- Barrel of an upright double-acting cylinder that sets the height of a screed head and guides it.
- Datum: lower end. Everything inside is the same from the upper end.
- Piston: 35 mm long with seals for a 63 mm bore, stroke 300 mm, on a 45 mm through rod.
- Each end takes a gland reaching 145 mm in: M68 × 2 thread over the first 20 mm, O-ring at 60 to 65 mm, and a slim 56 mm nose over the last 35 mm. The piston stops against it.
- Outside, two clamps of 76.2 mm bore grip at up to 15 mm and at 75 to 95 mm.
- Oil enters each end of the stroke through a steel boss with a 15.8 mm spigot, fixed for good on the inboard side.
- Pressure 160 bar; gland force 24.4 kN.
- Outdoors, shaken, splashed with concrete.
- 300 a year.

Two glands, the piston and its stroke add up to 2 × 145 + 35 + 300 = 625 mm, which is the length. Cold-drawn S355 tube, 76 by 63 mm, fits the clamps and needs little turning.

The ports sit 130 mm from each end, beside the gland's slim nose, so oil gets in even with the piston on its stop. A seal pushed in at assembly would catch on the 16 mm port holes, so the bore is relieved to 65 mm there, with ramps. The relief ends at 145 mm, where the piston's travel begins. Behind each thread a taper from 66 to 63 mm leads the O-ring in.

Hoop stress in the relieved ring is about 103 MPa. The hole raises it locally, which a pressure test must cover. The 4 mm wall outside the thread carries the gland at 27 MPa. The bore is honed after the bosses are welded, since welding pulls it out of round.

The model, in FreeCAD:

```python
"""Post barrel."""

import FreeCAD as App
import Part
from FreeCAD import Vector

BARREL_D = 76
BORE = 63
BARREL_Z = (705, 1330)
GLAND_THREAD = 68
GLAND_PITCH = 2
GLAND_THREAD_L = 20
PORT_AT = 130
PORT_RELIEF = (65, 10, 15)  # lets the piston's seal pass the ports: diameter, half width, half width with its ramps
PORT_BOSS = (24, 16, 22)
Y, Z = Vector(0, 1, 0), Vector(0, 0, 1)


def turned(*corners):
    """A body of revolution about Z, through corners (diameter, z)."""
    points = [Vector(d / 2, 0, z) for d, z in corners]
    section = Part.Face(Part.makePolygon(points + points[:1]))
    return section.revolve(Vector(0, 0, 0), Z, 360)


BARREL_L = BARREL_Z[1] - BARREL_Z[0]
PORT_Z = (PORT_AT, BARREL_L - PORT_AT)
BARREL_THREAD_L, GLAND_CORE = GLAND_THREAD_L + 2 * GLAND_PITCH, GLAND_THREAD - GLAND_PITCH
BARREL_MOUTH = [(GLAND_THREAD, 0), (GLAND_THREAD, BARREL_THREAD_L), (GLAND_CORE, BARREL_THREAD_L), (GLAND_CORE, BARREL_THREAD_L + 6), (BORE, BARREL_THREAD_L + 12)]  # thread, run-out, the O-rings' lead-in
BARREL_RELIEF = [(BORE, PORT_AT - PORT_RELIEF[2]), (PORT_RELIEF[0], PORT_AT - PORT_RELIEF[1]), (PORT_RELIEF[0], PORT_AT + PORT_RELIEF[1]), (BORE, PORT_AT + PORT_RELIEF[2])]

end = BARREL_MOUTH + BARREL_RELIEF
tube = turned(*end[::-1], (BARREL_D, 0), (BARREL_D, BARREL_L), *[(d, BARREL_L - z) for d, z in end])
for z in PORT_Z:
    tube = tube.cut(Part.makeCylinder(PORT_BOSS[1] / 2, BARREL_D, Vector(0, 0, z), Y))

result = tube
Part.show(result)
```
